Each side of a prosthetic hand's wrist turns on a hollow journal, which is pushed in from outside and has a round cap on its outer end. Your piece enters from inside and keeps the journal from working out. It carries none of the wrist's load.

Measure from the inner face of the inner ear, which lies near the wearer's skin. A recess there is 12.0 x 4.0 mm and 1.6 mm deep, across a bore of up to 8.8 mm. The journal begins at 1.8 mm. Its own bore is 5.4 mm, with flats 4.0 mm apart. Between 11.3 and 12.4 mm, two ledges narrow it to 4.3 mm across its wide direction. Beyond them it is 5.8 mm round, and the cap's outer face is at 13.9 mm.

Nothing may stand proud at either end. It is fitted by hand and can be released from the cap's side. Yearly need: 40.

With only an axial job, this can be a light snap pin. I print it in PLA, solid and lying flat, so that the prongs bend along their layers.

The head is 11.6 mm wide because it has to span the 8.8 mm bore; it rests on 1.4 mm at each end. At 1.6 mm thick it lies flush in the recess, clear of the skin, and the recess keeps it from turning.

The shank is 5 mm round and 3.6 mm across flats, 0.2 mm a side smaller than the journal's bore. The pin is 13.9 mm long and ends level with the cap's face, where its prongs can be pinched together to release it. Each barb holds 0.5 mm behind its ledge. The prongs are 1.5 mm thick, and the slit of 10.9 mm limits them to 1.5 x 1.5 x 0.5 / 9.7² = 1.2% strain.

CAD program (FreeCAD, mm):

```python
"""Wrist pin."""

import math
import FreeCAD as App
import Part
from FreeCAD import Vector

FIT = 0.2  # a side, round pins and slides
WRIST_PIN_D, WRIST_PIN_THICK, WRIST_PIN_PRONG = 5, 3.6, 1.5
WRIST_HEAD_W, WRIST_HEAD_LONG = 11.6, 1.6  # it spans the ear's bore
NECK_LONG = 1.7  # the barbs pass the journal's bore freely, and snap over two flat ledges inside its cap
BARB_OVER, BARB_LONG, BARB_LAND = 0.15, 1.2, 0.55
WRIST_CATCH = 0.5
SPRINGS_BACK = 0.012  # the strain that PLA bears; it sets the prongs' length
PALM_EAR_OUT = 30.3
CUFF_EAR_IN = 20.6
CAP_H = 4
WRIST_PIN_LONG = PALM_EAR_OUT + FIT + CAP_H - CUFF_EAR_IN
length = WRIST_PIN_LONG
d = WRIST_PIN_D
thick = WRIST_PIN_THICK
prong = WRIST_PIN_PRONG
catch = WRIST_CATCH
head_w = WRIST_HEAD_W
head_long = WRIST_HEAD_LONG

r, neck, seat, root = d / 2, d / 2 + BARB_OVER - catch - FIT, length - BARB_LONG, prong
slit = BARB_LONG + math.sqrt(1.5 * root * catch / SPRINGS_BACK)

profile = [(0, head_long), (r, head_long), (r, seat), (r + BARB_OVER, seat), (r + BARB_OVER, seat + BARB_LAND), (neck, length), (0, length), (0, head_long)]
outline = Part.makePolygon([Vector(0, y, z) for z, y in profile])
pin = Part.Face(outline).revolve(Vector(0, 0, 0), Vector(0, 1, 0), 360)
pin = pin.common(Part.makeBox(2 * d, 3 * length, thick, Vector(-d, -1.5 * length, -thick / 2)))
head = Part.makeBox(head_w, head_long, thick, Vector(-head_w / 2, 0, -thick / 2))
pin = pin.fuse(head).removeSplitter()

end = length - slit + r - root
a = Vector(r - root, end, -thick)
b = Vector(r - prong, length, -thick)
c = Vector(prong - r, length, -thick)
e = Vector(root - r, end, -thick)
bottom = Vector(0, end - (r - root), -thick)
slot = Part.Wire([
    Part.LineSegment(a, b).toShape(),
    Part.LineSegment(b, c).toShape(),
    Part.LineSegment(c, e).toShape(),
    Part.Arc(e, bottom, a).toShape(),
])
cuts = [Part.Face(slot).extrude(Vector(0, 0, 2 * thick))]
for side in (-1, 1):
    cuts.append(Part.makeBox(2, NECK_LONG, 2 * thick, Vector(side * (neck + 1) - 1, seat - NECK_LONG, -thick)))
pin = pin.cut(cuts).removeSplitter()

result = pin
Part.show(result)
```
